Ten a year are needed of the plate that ties wheels, chassis beams and case of a 30 kg outdoor guide robot together. Measured from the robot's middle (x left, y rear), it takes from below two front axle blocks (M6 at x ±62.5, y −174 and −156), two motor clamps (M6 at x ±47 and ±67, y 110 and 170) and two 10 mm beams on edge (M5 at x ±71, y −104, −24, 24 and 74); on top stand four case pillars at x −60 and 10, y ±90, each with an M5 bolt through it and a pilot 7.8 mm across and 2.5 long. Two 18.5 mm cable plugs at x ±15, y 135 pass through, stand out 23 mm underneath and are gripped there, the wheel hubs turn from x ±81 outwards, and a kerb can strike one front wheel, 127 mm from the middle line, with 3 kN at 45 degrees.

Everything bolts flat against it, so a laser-cut 6061 plate does the job without welding, and black anodising protects it outdoors. It is 160 mm wide, which leaves 1 mm to each wheel hub, and 363 mm long, to reach past the axle block and clamp screws.

At 6 mm thick it has room for pilot seats 8 mm across and 3 deep, with at least 2.5 mm left under them. The seats place the pillars, so the bolts only have to clamp.

One window of 66 x 46 mm serves both plugs. It clears them by almost 9 mm at the sides and 14 mm in front and behind, which is too tight for fingers, so the plugs are turned by the 23 mm that stand out under the plate. Its corners are rounded to 10 mm.

The hard case is the overhang in front of the beams. The blow's upward part, 2.1 kN at 127 mm, twists it with 267 N m. For a section of 160 x 6 mm that means about 140 MPa in shear, against roughly 160 where this alloy yields. The plate bends as well, so the margin is thin, and kerb tests should look here first.

The part in CadQuery (millimetres):

```python
"""Deck plate."""

import cadquery as cq

BOTH = (1, -1)
CLEAR = {2: 2.4, 3: 3.4, 4: 4.5, 5: 5.5, 6: 6.6}
DRILL_ANGLE = 140  # full angle of the drill's point
FRONT_AXLE_Y, REAR_AXLE_Y = -138, 140
DECK_T = 6
DECK_W = 160
DECK_Y = (-183, 180)
RAIL_X = 66
RAIL_T = 10
RAIL_SCREW_Y = (-104, -24, 24, 74)
BLOCK_X = 50
BLOCK_T = 25
BLOCK_SCREW_Y = (-36, -18)
CLAMP_X = 57
CLAMP_MOUNTS = [(a * 10, b * 30) for a in BOTH for b in BOTH]
MOTOR_SOCKETS = [(s * 15, 135) for s in BOTH]
DECK_WINDOW = (66, 46)
FLOOR_RAIL_X = (-60, 10)
CASE_BOLTS = [(x, y) for x in FLOOR_RAIL_X for y in (-90, 90)]
PILOT_D = 8
PILOT_L = 2.5

BLOCK_MOUNTS = [(s * (BLOCK_X + BLOCK_T / 2), FRONT_AXLE_Y + y) for s in BOTH for y in BLOCK_SCREW_Y] + [(s * CLAMP_X + x, REAR_AXLE_Y + y) for s in BOTH for x, y in CLAMP_MOUNTS]
RAIL_MOUNTS = [(s * (RAIL_X + RAIL_T / 2), y) for s in BOTH for y in RAIL_SCREW_Y]
PILOT_SEAT = PILOT_L + 0.5

window = (
    cq.Workplane("XY")
    .center(0, MOTOR_SOCKETS[0][1])
    .rect(*DECK_WINDOW)
    .extrude(DECK_T)
    .edges("|Z")
    .fillet(10)
)

deck = (
    cq.Workplane("XY")
    .center(0, sum(DECK_Y) / 2)
    .rect(DECK_W, DECK_Y[1] - DECK_Y[0])
    .extrude(DECK_T)
    .edges("|Z")
    .fillet(4)
    .cut(window)
)

deck = (
    deck.faces(">Z")
    .workplane(origin=(0, 0, DECK_T))
    .pushPoints(BLOCK_MOUNTS)
    .hole(CLEAR[6])
    .faces(">Z")
    .workplane(origin=(0, 0, DECK_T))
    .pushPoints(RAIL_MOUNTS)
    .hole(CLEAR[5])
)

# Case bolts: a flat-sided seat for the pilot, with the drill's point below it
deck = (
    deck.faces(">Z")
    .workplane(origin=(0, 0, DECK_T))
    .pushPoints(CASE_BOLTS)
    .hole(PILOT_D, PILOT_SEAT)
    .faces(">Z")
    .workplane(offset=-PILOT_SEAT, origin=(0, 0, DECK_T))
    .pushPoints(CASE_BOLTS)
    .cskHole(CLEAR[5], PILOT_D, DRILL_ANGLE)
)

result = deck
```
